Leads on a shaking mower have to be held a little off the frame at five places. Design one small eye for all of them.

- It carries one lead of 5 or 6 mm.
- A stock oval rubber grommet lines it, made for an 11 x 16 mm slot in 3 mm sheet.
- It stands on flat mild steel, 3 or 4 mm thick. The narrowest flat is 31 mm wide.
- At one place a moving deck comes within 30 mm of that surface.
- Someone will pull on the lead: allow 100 N along it, at the top of the slot.
- No sharp edge may touch a hand or a lead.
- 2,500 a year, at the cost of scrap if possible.

At this size the cheapest eye is a flat plate that the laser cuts from offcuts. The grommet sets the sheet at 3 mm and the slot at 11 x 16 mm. I leave 3 mm of steel all round, which makes the eye 17 x 22 mm. That fits the 31 mm flat and stays 8 mm short of the moving deck.

S235 lets it be welded on by its straight 17 mm foot. The top corners have a 7 mm radius, and the blanks are tumbled to round their edges.

The 100 N tug bends the two legs beside the slot. It is worst 12 mm below the top of the slot, where each leg is 3.2 x 3 mm: 100 × 12 / 9.6 = 125 MPa, about half of yield.

CAD program (build123d, mm):

```python
"""Cable loop."""

import math
from build123d import *

SHEET = 3
LOOP = (17, 22)


def outline(*corners):
    """Face with these corners, (x, y) or (x, y, radius)."""
    points, edges, ends = [Vector(*c[:2]) for c in corners], [], []
    for k, corner in enumerate(corners):
        a, b = (points[k] - points[k - 1]).normalized(), (points[(k + 1) % len(points)] - points[k]).normalized()
        back = corner[2] * math.tan(math.acos(a.dot(b)) / 2) if len(corner) > 2 else 0
        ends.append((points[k] - a * back, points[k] + b * back))
        edges += [Edge.make_tangent_arc(ends[-1][0], a, ends[-1][1])] if back else []
    edges += [Edge.make_line(a[1], b[0]) for a, b in zip(ends, ends[1:] + ends[:1]) if (a[1] - b[0]).length > 1e-6]
    face = Face(Wire(edges))
    return face if face.normal_at().Z > 0 else -face


foot = LOOP[0]

width, height = LOOP
with BuildPart() as eye:
    with BuildSketch(Plane.XZ):
        add(outline((-foot / 2, 0), (foot / 2, 0), (width / 2, height, 7), (-width / 2, height, 7)))
        with Locations((0, height / 2)):
            SlotOverall(height - 2 * SHEET, width - 2 * SHEET, rotation=90, mode=Mode.SUBTRACT)
    extrude(amount=SHEET / 2, both=True)

result = eye.part
```
